Wanted: the upper guide for a 10 mm felt pen in a small drawing buggy, which also braces the buggy's sides. The pen slides freely and rests on its tip.

Take the pen's axis as datum, y rearward. Two 3 mm inner walls have their inside faces at x = ±19, with slots for 6 x 3 mm tabs at y = 6 and 29. Side panels stand further out, with inside faces at x = ±27.5. They need support, because a squeeze of 30 N higher up arrives here as about 49 N, shared between the two tab positions. A cell holder limits the room to 9 mm ahead of the datum.

Servo leads with 7.9 x 2.5 mm plugs rise just inside the walls near y = 18. A hand may press down with 50 N at x = 0, y = 18. Quantity: 4,000 a year.

One flat plate can do both jobs if its tabs run on through the inner walls, so I cut it from 3 mm acrylic on the laser. The tabs are 6 mm wide and 55 mm from end to end, which brings them up to the side panels as props. The nearer one takes about 30 N of the squeeze on 6 x 3 mm, under 2 MPa.

The body is 38 mm wide and runs from 8.3 mm ahead of the pen to 34 mm behind it. The pen hole is 10.5 mm, so a 10 mm barrel slides and can settle on its tip.

Each side is cut in to x = ±10 over 12 mm of length, with R3 corners, to let the leads rise. Under the 50 N press, the 10 mm strip behind this waist takes 26 N over 38 mm: 247 N mm, or 16 MPa.

The part in build123d (millimetres):

```python
"""Pen plate."""

from build123d import *

SHEET = 3
INNER_X = 19  # inner plates: they guide the cell holder
BAY_X = 27.5  # inside faces of the side panels
PEN_D = 10.5  # a pen of 10 slides in it and stands on its tip
PEN_PLATE_Y = (-8.3, 34)
PEN_TAB_Y, PEN_TAB = (6, 29), 6  # they pass the inner plates and prop the side panels against a hand's grip
PEN_WAIST_Y, PEN_WAIST_L, PEN_WAIST_X = 18, 12, 10  # the leads rise here

with BuildPart() as plate:
    with BuildSketch():
        with Locations((0, sum(PEN_PLATE_Y) / 2)):
            RectangleRounded(2 * INNER_X, PEN_PLATE_Y[1] - PEN_PLATE_Y[0], 1)
        with Locations(*[(0, y) for y in PEN_TAB_Y]):
            RectangleRounded(2 * BAY_X, PEN_TAB, 0.5)
        with Locations((-INNER_X, PEN_WAIST_Y), (INNER_X, PEN_WAIST_Y)):
            RectangleRounded(2 * (INNER_X - PEN_WAIST_X), PEN_WAIST_L, 3, mode=Mode.SUBTRACT)
        Circle(PEN_D / 2, mode=Mode.SUBTRACT)
    extrude(amount=SHEET)

result = plate.part
```
